- A carriage hangs on two chains. When one goes slack, its tension bolt drops by up to 6 mm. This part holds a proximity switch under each bolt.
- Datum: the flat back of the carriage plate, 24 mm thick steel, which faces the column, and the undersides of the bolt heads in normal running.
- Bolt axes: vertical, 33.3 mm from that face, 30 mm apart.
- Switches: M12 × 1, 35 mm long, 20 g, each with two nuts 18 mm across flats and 6 mm thick. Their sensing faces belong 7 mm below the bolt heads and must be adjustable.
- Room: 30 mm to each side of the middle between the bolts; the fixed column stands 56 mm from that face.
- The carriage brakes at up to 8.3 m/s². Dusty air.
- Sixty robots a year, one bracket each.

Both switches sit on one angle, so one piece keeps them 30 mm apart. It is 3 mm S235, laser-cut, bent once with a 3 mm inner radius, and zinc plated.

The level leg reaches 46 mm out, leaving 10 mm to the column. It carries two 12.5 mm holes on the bolts' axes, 33.3 mm from the plate. The switches are clamped by their own nuts above and below, and turning these sets the 7 mm gap. With the leg's top 24.6 mm under the bolt heads, a switch stands 17.6 mm above it, enough for the nut and some adjustment.

The other leg hangs 37 mm down the plate. Two M5 screws, 38 mm apart and 27 mm below the top, hold it. The part is 54 mm wide and stays inside the 60 mm of room.

Two 20 g switches hardly load it; 3 mm is there for a steady gap.

The part in build123d (millimetres):

```python
"""Sensor bracket. Holds a slack switch under each tension bolt.

x runs from the carriage plate's back towards the column, y up from the level leg's top, which lies 24.6 under the bolt heads, and z across from the middle between the bolts.
"""

from math import pi, radians, sin, tan
from build123d import *

SEAT_T = 19
CLEAR = {3: 3.4, 4: 4.5, 5: 5.5, 6: 6.6, 8: 9, 10: 11, 12: 13.5, 16: 17.5}
X, Y, Z = Vector(1, 0, 0), Vector(0, 1, 0), Vector(0, 0, 1)
BELOW = (Align.CENTER, Align.CENTER, Align.MAX)
CUT = Mode.SUBTRACT


def grid(xs, ys):
    return [(x, y) for x in xs for y in ys]


def both(size, middle=0):
    return middle - size, middle + size


def stand(origin, z_dir, x_dir=None):
    return Plane(Vector(origin), x_dir=x_dir, z_dir=z_dir).location


def facing(way, points):
    return [stand(point, way) for point in points]


FRONT = -190
PAD_T = 13
BLOCK_H = 48
CARRIAGE_T = 24
CARRIAGE_BACK = FRONT - PAD_T - BLOCK_H
CARRIAGE_FACE = CARRIAGE_BACK - SEAT_T
LAND_FACE = CARRIAGE_FACE + CARRIAGE_T
SHAFT_X = -162
CHAIN_PITCH = 15.875
SPROCKET_TEETH = 20
SPROCKET_L = 30
CHAIN_R = CHAIN_PITCH / 2 / sin(pi / SPROCKET_TEETH)
CHAIN_FRONT = SHAFT_X - CHAIN_R
SLACK_D = 12
SLACK_LINE = [(46, 0), (0, 0), (0, -37)]
SLACK_W = 54
SLACK_T = 3
SLACK_SCREWS = grid(both(19), [-27])
TIES = grid([0], both(SPROCKET_L / 2))


def outline(*corners):
    """A face through corners (x, y), rounded where a radius follows."""
    points, runs = [Vector(c[:2]) for c in corners], []
    for k, (corner, p) in enumerate(zip(corners, points)):
        r = corner[2] if len(corner) > 2 else 0
        a, b = (points[k - 1] - p).normalized(), (points[(k + 1) % len(points)] - p).normalized()
        half = radians(a.get_angle(b)) / 2
        runs.append([p + a * (r / tan(half)), p + (a + b).normalized() * (r / sin(half) - r), p + b * (r / tan(half))] if r else [p])
    edges = []
    for run, after in zip(runs, runs[1:] + runs[:1]):
        edges += [Edge.make_three_point_arc(*run)] if len(run) == 3 else []
        edges += [Edge.make_line(run[-1], after[0])] if (run[-1] - after[0]).length > 1e-6 else []
    return Face(Wire(edges))


def beside(line, distance):
    """The corners of a line that runs to the left of this one."""
    normals = [Z.cross(Vector(b) - Vector(a)).normalized() for a, b in zip(line, line[1:])]
    shifts = [(m + n) * (distance / (1 + m.dot(n))) for m, n in zip(normals[:1] + normals, normals + normals[-1:])]
    return [(x + s.X, y + s.Y) for (x, y), s in zip(line, shifts)]


def bent(line, t, r):
    """The section of a sheet that lies to the left of a line, with bends of inner radius r."""
    left = [(Vector(b) - Vector(a)).cross(Vector(c) - Vector(b)).Z > 0 for a, b, c in zip(line, line[1:], line[2:])]
    near, far = [0, *(r + t * turn for turn in left), 0], [0, *(r + t * (not turn) for turn in left), 0]
    return outline(*[(*p, q) for p, q in zip(line, near)], *[(*p, q) for p, q in zip(beside(line, t), far)][::-1])


def holes(d, depth, places):
    with Locations(*places):
        Cylinder(d / 2, depth, align=BELOW, mode=CUT)


with BuildPart() as bracket:
    with BuildSketch():
        add(bent(SLACK_LINE, SLACK_T, SLACK_T))
    extrude(amount=SLACK_W / 2, both=True)
    holes(SLACK_D + 0.5, SLACK_T, facing(Y, [(CHAIN_FRONT - LAND_FACE, 0, z) for _, z in TIES]))
    holes(CLEAR[5], SLACK_T, facing(-X, [(0, y, z) for z, y in SLACK_SCREWS]))

result = bracket.part
```
